This is one side of the case round a toy dog's leg drive. Datum: output axis and mid-plane, where the other half meets it; x to the tail, z up, y into this half, in mm.

1. Output journal: 10 across, at the datum. Its flange ends at y 10.0.
2. Pins, 2 across, at (x, z): (−21.2, −10.8) and (−23.3, 1.0), ending at y 10.5; (−13.4, 8.8), ending at y 13.0. Their gears end at y 1.5, 2.4 and 9.4.
3. Motor: 20.1 wide, 15.1 high, x −14 to 11, axis at z −19.8; leads at the rear.
4. The other half has pilots for 2.2 × 6.5 tapping screws at (12.6, 10.5), (−25.9, 13.8), (−30.4, −18.8), (13.2, −8.8).
5. The leg's bearing screws on at x 0, y 20.9, z ±16.
6. A body boss stands under x 12, y 14.8, z −21.
7. A circuit board rests at z 20.5.
8. The output mesh pushes 50 N at y 6.

Yearly: 200,000.

The case has to hold four axes and a motor in line and close in one move. A moulded ABS shell does that, 10.2 mm deep inside with 1.5 mm walls.

The journal runs in a 10.2 mm hole in the wall. This side takes about 39 N of the 50 N, and 39/(10 × 1.2) = 3.3 MPa behind the hole's chamfer is low for a greased bore. Posts hold the pins in 2.08 mm holes, loose enough to slip over all three at once, and stop 0.2 mm short of the gears. The third gear nearly touches the wall, so its pin's seat runs on outside; that gives the pin 3.4 mm of support.

Screw heads sink into wells with 1.4 mm floors, so 5.1 mm of thread bites in the other half. Ribs and a step in the wall locate the motor, and a notch at the parting lets its leads out. Two outside posts carry the leg's bearing, and a slotted foot sits on the body's boss.

The part in build123d (millimetres):

```python
"""Right gearbox half."""

import math
from build123d import *

X = Vector(1, 0, 0)
Y = Vector(0, 1, 0)
RIB = 1.2
RIB_DRAFT = 0.7
SHUT_DRAFT = 3  # edges of windows and notches, where the halves of a mould shut on each other
PILOT, CLEAR, BOSS_D, WELL_D, TOWER_D, SEAT = 1.7, 2.4, 4.8, 4.8, 7.4, 1.4
FINE, MEDIUM, COARSE = 0.5, 0.6, 0.8
WORM_D = 5
WORM_TEETH = 26
STAGES = [(FINE, 12, 36), (MEDIUM, 12, 30), (COARSE, 12, 28)]  # the last one is coarse: it bears the torque at which the clutch slips
GEAR_Y = [(1.5, -1.5, -6), (-5.7, -2.4, 2.4), (-2.1, 1.5, 9.4)]  # y of each cluster: wheel's face, step, pinion's face
MOTOR = (20.1, 15.1, 25, 2, 9)  # 130 motor: can, flats, length, shaft, shaft's length
MOTOR_AT = (-14, -19.8)
WORM_MESH = 7.2  # from the motor's face
SECOND_ANGLE = 100
CASE = [(15.5, -27.5, 1), (15.5, 12, 4), (8, 19, 4), (-24, 19, 4), (-33, 10, 4), (-33, -21, 3), (-29, -24, 2), (-14.1, -24), (-14.1, -27.5, 0.9)]  # inside
CASE_Y, CASE_WALL = 10.2, 1.5
CASE_SCREWS = [(12.6, 10.5), (-25.9, 13.8), (-30.4, -18.8), (13.2, -8.8)]
FOOT = (12, 14.8, -21, 2)  # x, y, z, thickness
PIN_D, PIN_GRIP = 2, 0.03
PIN_L, PIN_Y = 20, (-9.5, -9.5, -7)  # the gears' pins, and their left ends
JOURNAL_D = 10
SENSOR_Y = -12.9
SENSOR_W = 16
SENSOR_EAR = 12.5
RING_SCREW_R, RING_JOINT_Y = 16, 20.9


def toward(point, distance, angle):
    return point[0] + distance * math.cos(math.radians(angle)), point[1] + distance * math.sin(math.radians(angle))


def bearing(a, b):
    return math.degrees(math.atan2(b[1] - a[1], b[0] - a[0]))


APART = [m * (pinion + wheel) / 2 for m, pinion, wheel in STAGES]
FIRST = (MOTOR_AT[0] - WORM_MESH, MOTOR_AT[1] + (WORM_D + FINE * WORM_TEETH) / 2)
SECOND = toward(FIRST, APART[0], SECOND_ANGLE)
SPAN = math.hypot(*SECOND)
THIRD = toward((0, 0), APART[2], bearing((0, 0), SECOND) - math.degrees(math.acos((SPAN ** 2 + APART[2] ** 2 - APART[1] ** 2) / (2 * SPAN * APART[2]))))
GEAR_AT = [FIRST, SECOND, THIRD]


def side_view(y=0):
    """Sketch plane with coordinates (x, z), facing left."""
    return Plane((0, y, 0), X, -Y)


def figure(corners):
    """A face through corners (u, v) or (u, v, radius)."""
    with BuildSketch() as sketch:
        with BuildLine():
            Polyline(*[c[:2] for c in corners], close=True)
        make_face()
        for u, v, radius in (c for c in corners if len(c) == 3):
            fillet(sketch.vertices().sort_by_distance((u, v, 0))[0], radius)
    face = sketch.face()
    return face if face.normal_at().Z > 0 else -face


def prism(plane, shape, length, draft=0):
    """Corners or a face, drawn out from the plane; with draft it narrows on the way."""
    face = plane * (shape if isinstance(shape, Face) else figure(shape))
    way = plane.z_dir * length
    return Solid.extrude_taper(face if length > 0 else -face, way, draft) if draft else Solid.extrude(face, way)


def post(at, way, d, length, draft=0):
    """A round post of diameter d at its start; with draft it grows on the way, with negative draft it narrows."""
    plane, grow = Plane(Vector(at), z_dir=way), length * math.tan(math.radians(draft))
    return Solid.make_cone(d / 2, d / 2 + grow, length, plane) if draft else Solid.make_cylinder(d / 2, length, plane)


def turned(at, way, profile):
    """A body of revolution about way, from corners (radius, distance along)."""
    plane = Plane(Vector(at), z_dir=way)
    return Solid.revolve(Face(Wire.make_polygon([plane.from_local_coords((r, 0, h)) for r, h in profile])), 360, Axis(plane.origin, way))


def bore(at, way, d, depth, lead=0.3):
    """A hole with a lead-in chamfer."""
    return turned(at, way, [(0, 0), (d / 2 + lead, 0), (d / 2, lead), (d / 2, depth), (0, depth)])


def pilot(at, way, depth, d=PILOT):
    """A cored hole for a tapping screw."""
    r = d / 2 + 0.05
    return turned(at, way, [(0, 0), (r + 0.3, 0), (r, 0.3), (r - 0.01 * depth, depth), (0, depth)])


def coved(solid, way, radius):
    """The solid with the edges of its end along way rounded."""
    return solid.fillet(radius, solid.faces().sort_by(Axis((0, 0, 0), way))[-1].edges())


def block(x0, x1, y0, y1, z0, z1):
    return Solid.make_box(abs(x1 - x0), abs(y1 - y0), abs(z1 - z0), Plane((min(x0, x1), min(y0, y1), min(z0, z1))))


def rib(way, *limits, draft=RIB_DRAFT):
    """A block that has its size at its free end, and grows by its draft along way."""
    box = block(*limits)
    end = box.faces().sort_by(Axis((0, 0, 0), way))[0]
    return Solid.extrude_taper(-end, way * abs(box.bounding_box().size.dot(way)), -draft)


def reach(body, start, way):
    """How far a line from start runs until it meets the body's surface."""
    start = Vector(start)
    return min(d for p, _ in body.find_intersection_points(Axis(start, way)) if (d := (p - start).dot(way)) > 0)


def tower(joint, way, length=70, rim=1):
    """A screw's sunken seat, and what is cut from it; the screw goes along way through joint, and a rim centres the boss."""
    joint = Vector(joint)
    holes = [post(joint - way * SEAT, -way, WELL_D, length + 5, RIB_DRAFT), post(joint - way * SEAT, way, CLEAR, SEAT)]
    return post(joint + way * rim, -way, TOWER_D, length, RIB_DRAFT), holes + ([post(joint, way, BOSS_D + 0.2, rim, 8)] if rim else [])


def boss(joint, way, room, d=BOSS_D):
    """A boss from joint to the wall of the room, and its pilot hole."""
    depth = reach(room, joint, way)
    return post(joint, way, d, depth + 12, RIB_DRAFT), [pilot(joint, way, round(min(depth - 0.3, 15), 1))]


def within(body, solids):
    """What lies of the solids inside the body."""
    return [part for solid in solids for part in (solid & body).solids()]


def case_body(side, grow=0):
    """One half's hollow, or with grow its outside."""
    outline = figure(CASE)
    body = prism(side_view(), Face(outline.outer_wire().offset_2d(grow)) if grow else outline, -side * (CASE_Y + grow), 0.5)
    return coved(body, Y * side, CASE_WALL / 2 + grow)


def motor_lead_slot(side):
    return rib(-Y * side, CASE[0][0] - 1, CASE[0][0] + 3, 0, side * (MOTOR[0] / 3 + 1), MOTOR_AT[1] - 1.5, MOTOR_AT[1] + 1.5, draft=SHUT_DRAFT)


side = 1

way, x, z = Y * side, *MOTOR_AT
_, flats, length, *_ = MOTOR
shoulders = [(max if side > 0 else min)(face, end) + 0.2 * side for face, _, end in GEAR_Y]
fittings = [tower((u, 0, v), -Y, CASE_Y + 1, rim=0) if side > 0 else boss((u, -0.01, v), -Y, case_body(-1), 6.4) for u, v in CASE_SCREWS]
ring_posts = [Vector(0, side * RING_JOINT_Y, up * RING_SCREW_R) for up in (-1, 1)]
with BuildPart() as case:
    add(case_body(side, CASE_WALL) - case_body(side))
    ribs = [rib(way, u0, u1, 0, side * (CASE_Y + 1), v0, v1) for u0, u1, v0, v1 in (  # they hold the motor's can
        (x + 2, x + 8, z + flats / 2 + 0.1, z + flats / 2 + 0.1 + RIB), (x + 20, x + length, z + flats / 2 + 0.1, z + flats / 2 + 0.1 + RIB), (x + length + 0.1, x + length + 0.1 + RIB, z - 9, z - 3.5))]
    pins = [post((u, y, v), way, BOSS_D, 15, RIB_DRAFT) for (u, v), y in zip(GEAR_AT, shoulders)]
    add(within(case_body(side, CASE_WALL / 2), [solid for solid, _ in fittings] + ribs + pins))
    add([post(p, -way, BOSS_D, RING_JOINT_Y - CASE_Y - 0.5, RIB_DRAFT) for p in ring_posts])
    u, y, v, thick = FOOT  # a slotted foot
    add(rib(-way, u - 3.7, u + 3.7, side * (CASE_Y + 0.5), side * (y + 3), v + 0.05, v + thick - 0.05))
    add(prism(Plane.XY.offset(v - 1), [(u + a * (CLEAR / 2 + b / 50), side * (y - CLEAR / 2 + b)) for a, b in ((-1, 0), (1, 0), (1, 5), (-1, 5))], thick + 2), mode=Mode.SUBTRACT)
    if side < 0:  # seat and screw boss of the angle sensor
        add([post((-SENSOR_EAR, -CASE_Y - 0.5, 0), out, BOSS_D, high, -RIB_DRAFT) for out, high in ((Y, 3.2), (-Y, -SENSOR_Y - CASE_Y - 0.5))])
        add(pilot((-SENSOR_EAR, SENSOR_Y, 0), Y, 5.4), mode=Mode.SUBTRACT)
        add([block(-2, 2, -CASE_Y - 1, SENSOR_Y, up * (SENSOR_W / 2 - 1.4), up * SENSOR_W / 2) for up in (-1, 1)])
    else:  # the last pin's seat reaches through the wall
        add(post((THIRD[0], CASE_Y + 0.5, THIRD[1]), Y, BOSS_D, PIN_Y[2] + PIN_L + RIB - CASE_Y - 0.4, -RIB_DRAFT))
    for (u, v), y, start in zip(GEAR_AT, shoulders, PIN_Y):
        add(bore((u, y, v), way, PIN_D + 0.08, start + PIN_L + 0.1 - y) if side > 0 else bore((u, y, v), way, PIN_D - PIN_GRIP, y - start), mode=Mode.SUBTRACT)
    add([bore(way * CASE_Y, way, JOURNAL_D + 0.2, 3), *(pilot(p, -way, 9) for p in ring_posts), *(hole for _, holes in fittings for hole in holes)], mode=Mode.SUBTRACT)
    add(motor_lead_slot(side), mode=Mode.SUBTRACT)

result = case.part
```
